This propeller turns anticlockwise, seen from above, on a tiny direct-drive motor. Each craft has two, with two spares in the box, so we need 80,000 a year.

Take the top of the motor's can as z = 0. A plain steel shaft, 0.8 mm in diameter, ends at z = 5. The propeller has to go on by hand, stay on without glue and come off again for service. It spins inside a guard ring of about 18.2 mm radius, whose top edge is at z = 7; the blades must stay below that edge. Struts pass underneath at z = -0.5.

We want about 0.19 N of thrust at 29,000 rpm for no more than 0.85 mN m. The motor can give 2 mN m when stalled. Expect blade strikes on furniture.

At 80,000 a year this is a moulding. I choose PA6, which is tough enough for strikes. At 29,000 rpm the tips of a 35 mm propeller move at 53 m/s, and the pull at a blade's root is under 2 MPa, so knocks matter more than spin.

Four blades make use of the small disc. They are 0.66 mm thick, about 7.6 mm in chord at their widest, and twist from about 39 degrees at the hub to 17 at the tip, because the tip meets the air faster. The tips clear the ring by about 0.7 mm.

The hub is 7 mm across, but a solid one would sink and weigh more, so a pocket leaves a 0.9 mm wall round a 2.4 mm boss. The boss has a blind bore 3.3 mm deep. Its end stops on the shaft and sets the propeller 1.7 mm above the can. The bore is 0.86 mm, with three flats that are each 0.05 mm tight on the shaft. A lead-in helps it start.

CAD program (CadQuery, mm):

```python
"""Propeller CCW. Here z = 0 is the hub's lower end, 1.7 mm above the top of the motor's can; MOTOR_Z and PROP_Z are heights in the craft, where the can's top is at 18."""

import cadquery as cq

MOTOR_L = 16
MOTOR_Z = 2
SHAFT_D, SHAFT_OUT = 0.8, 5
PROP_D, BLADES, PROP_Z = 35, 4, 19.7
HUB_D, HUB_H, HUB_WALL, HUB_SHOULDER = 7, 8.8, 0.9, 4.6
HUB_TIP_D, HUB_DIMPLE_D, HUB_WEB = 2.4, 1, 0.8
HUB_BOSS_D, HUB_BORE, HUB_GRIP, HUB_POCKET = 2.4, SHAFT_D + 0.06, SHAFT_D - 0.1, 5  # three crush flats grip the shaft
HUB_BORE_L = MOTOR_Z + MOTOR_L + SHAFT_OUT - PROP_Z  # the shaft's end sets the propeller's height
BLADE_T = 0.66
TRAILING = -1.95
BLADE_ROWS = [(1.9, 1.8, 4, 0.5, 0.4), (4.2, 3.2, 4.5, 0.5, 0.5), (6.5, 3.8, 4.4, 0.5, 0.5), (8.8, 3.8, 3.8, 0.5, 0.5),
              (11.5, 3.3, 3.1, 0.5, 0.4), (14.5, 2.6, 2.3, 0.5, 0.3), (18, 1.8, 1.6, 0.5, 0.2)]


def left(v):
    """The vector turned a quarter turn to the left."""
    return cq.Vector(-v.y, v.x)


def camber_line(row):
    """Trailing end, middle and leading end of a blade's section."""
    _, across, high, low, camber = row
    tail, nose = cq.Vector(TRAILING, low), cq.Vector(across, high)
    return tail, (tail + nose) * 0.5 + left((nose - tail).normalized()) * camber, nose


def blade():
    sections = []
    for row in BLADE_ROWS:
        arc = cq.Edge.makeThreePointArc(*camber_line(row))
        back, face = ([arc.positionAt(t) + left(arc.tangentAt(t)) * (side * BLADE_T / 2) for t in (0, 0.5, 1)] for side in (1, -1))
        sections.append(
            cq.Workplane("YZ", origin=(row[0], 0, 0))
            .moveTo(back[0].x, back[0].y)
            .threePointArc(back[1], back[2])
            .threePointArc(arc.positionAt(1) + arc.tangentAt(1) * (BLADE_T / 2), face[2])
            .threePointArc(face[1], face[0])
            .threePointArc(arc.positionAt(0) - arc.tangentAt(0) * (BLADE_T / 2), back[0])
            .close()
            .val()
        )
    disc = cq.Workplane("XY").circle(PROP_D / 2).extrude(HUB_H, both=True).rotate((0, 0, 0), (0, 0, 1), 180)
    return cq.Workplane(obj=cq.Solid.makeLoft(sections)).intersect(disc)


def hub():
    return (
        cq.Workplane("XZ")
        .moveTo(HUB_D / 2 - 0.1, 0)
        .threePointArc((HUB_D / 2, HUB_SHOULDER / 2), (HUB_D / 2 - 0.1, HUB_SHOULDER))
        .tangentArcPoint((HUB_TIP_D / 2, HUB_H), relative=False)
        .lineTo(0, HUB_H)
        .lineTo(0, 0)
        .close()
        .revolve(360, (0, 0, 0), (0, 1, 0))
    )


def hub_hollow():
    """The pocket round the boss, and the blind bore with its three crush flats and its lead-in."""
    inside = HUB_D / 2 - HUB_WALL
    flats = (
        cq.Workplane("XY")
        .polarArray(HUB_GRIP / 2, 0, 360, 3)
        .rect(HUB_BORE, HUB_BORE, centered=(False, True))
        .extrude(HUB_BORE_L)
    )
    lead_in = cq.Workplane(obj=cq.Solid.makeCone(HUB_BORE / 2 + 0.2, HUB_GRIP / 2 - 0.05, 0.5))
    pocket = (
        cq.Workplane("XZ")
        .polyline([(HUB_BOSS_D / 2, 0), (inside, 0), (inside - 0.1, HUB_POCKET - 0.5), (inside - 0.4, HUB_POCKET), (HUB_BOSS_D / 2 + 0.1, HUB_POCKET)])
        .close()
        .revolve(360, (0, 0, 0), (0, 1, 0))
    )
    return cq.Workplane("XY").circle(HUB_BORE / 2).extrude(HUB_BORE_L).cut(flats).union(lead_in).union(pocket)


def hub_dimple():
    floor = HUB_BORE_L + HUB_WEB
    return cq.Workplane(obj=cq.Solid.makeCone(HUB_DIMPLE_D / 2 - 0.05, HUB_DIMPLE_D / 2, HUB_H - floor, pnt=cq.Vector(0, 0, floor)))


def make_propeller_ccw():
    one = blade()
    propeller = hub()
    for i in range(BLADES):
        propeller = propeller.union(one.rotate((0, 0, 0), (0, 0, 1), i * 360 / BLADES))
    return propeller.cut(hub_hollow()).cut(hub_dimple())


result = make_propeller_ccw()
```
